- Carries the name and this year's graphics on each side of a toy car's tub.
- It lies on a flat ABS face that leans 0.7 degrees from upright.
- Round posts bound the face at the ends, 53.6 mm apart. A rail below and a flange above leave 18 mm of height.
- The rail stands 1 mm proud of the face and the posts a little less.
- Outdoors: damp, grit, fingers and scrapes along stones.
- The graphics change every year; the tub does not.
- 200,000 a year.

Nothing loads this piece, so what matters is that it stays stuck and is easy to change. A printed, self-adhesive PET film does both, and a new design needs only new printing.

I cut it to 52 x 16.5 mm. That leaves 0.8 mm at each end and 1.5 mm in height, enough to place it by hand without riding up on a post or the rail. At 0.3 mm thick it lies well below the rail, which then takes the scrapes along stones. The corners are rounded to 1 mm, because a sharp corner of film is where peeling starts. The outline is a plain rectangle that a die cuts in one stroke.

CAD program (FreeCAD, mm):

```python
"""Badge."""

import FreeCAD as App
import Part
from FreeCAD import Vector

BADGE = (52, 16.5)
BADGE_T = 0.3

badge = Part.makeBox(BADGE[0], BADGE[1], BADGE_T, Vector(-BADGE[0] / 2, -BADGE[1] / 2, 0))
corners = [e for e in badge.Edges if abs(e.CenterOfMass.z - BADGE_T / 2) < 1e-6]
badge = badge.makeFillet(1, corners)

result = badge
Part.show(result)
```
